To show how deep the spindle has been fed, a milling machine has a scale on the front of its head. Please design the pointer that travels along it, 70 mm up and down.

Measure from the head's front face and the middle of its upright slot. The pointer is carried by a bronze nut that moves behind the slot. The nut's face is 4 mm behind the datum and has a hole of 8 mm, 16 mm deep.

The scale plate covers the head's face and is 2 mm thick. Its slot is 10 mm wide. The scale's lines start 19 mm to the right of the slot's middle and are 5 mm apart; fine depths are read on a dial elsewhere.

The pointer carries no load, but hands, rags and chips will catch it, and coolant splashes on it. It is never taken off in normal use. 300 a year.

This can be a single turned pin with a disc on it.

The stem is 8.03 mm thick and is pressed 14 mm deep into the nut's hole. The press fit needs no screw that could work loose, and it holds when a rag catches the pointer. In the plate's 10 mm slot the stem has 1 mm on each side.

The disc is 34 mm across. Its rim comes to within 2 mm of the scale's lines, so the eye has little to bridge. It begins 3 mm in front of the head, which keeps it 1 mm clear of the plate as it slides. A short knob of 16 mm ends the pin.

The mark is a groove in the rim, 0.3 mm deep and about 1.2 mm wide, over the disc's full thickness. There are two, opposite each other, so either can be turned towards the scale before pressing in.

C45 bar is strong enough for knocks and turns cleanly.

The part in FreeCAD (millimetres):

```python
"""Quill pointer."""

from math import cos, radians, sin
import FreeCAD as App
import Part
from FreeCAD import Vector


def polar(r, angle, z):
    return Vector(r * cos(radians(angle)), r * sin(radians(angle)), z)


def lathe(profile):
    """Revolves a profile of (diameter, z) about z."""
    points = [Vector(d / 2, 0, z) for d, z in profile]
    face = Part.Face(Part.makePolygon(points + points[:1]))
    return face.revolve(Vector(0, 0, 0), Vector(0, 0, 1), 360)


def stepped(steps, bore=0, start=0, edge=0.5):
    """Turns steps of (diameter, z at which it ends) from z = start, with both ends chamfered."""
    profile, z = [], start
    for d, end in steps:
        profile += [(d, z), (d, end)]
        z = end
    first, last = steps[0][0], steps[-1][0]
    return lathe([(bore, start), (first - 2 * edge, start), (first, start + edge), *profile[1:-1], (last, z - edge), (last - 2 * edge, z), (bore, z)])


def ticks(d, z, count, cutter, every=10):
    """Divisions round a dial's rim, from z upward; round grooves that an end mill sinks from the face"""
    grooves = []
    for k in range(count):
        mill = cutter if k % every else 1.5 * cutter
        centre = polar((d + mill) / 2 - TICK_DEPTH, 360 * k / count, z)
        grooves.append(Part.makeCylinder(mill / 2, 4.8 * mill, centre))
    return grooves


PRESS = 0.03
TICK_DEPTH = 0.3

pointer = stepped([(8 + PRESS, 3), (34, 9), (16, 14)], start=-18)
pointer = pointer.cut(ticks(34, 2, 2, 1, 1))

result = pointer
Part.show(result)
```
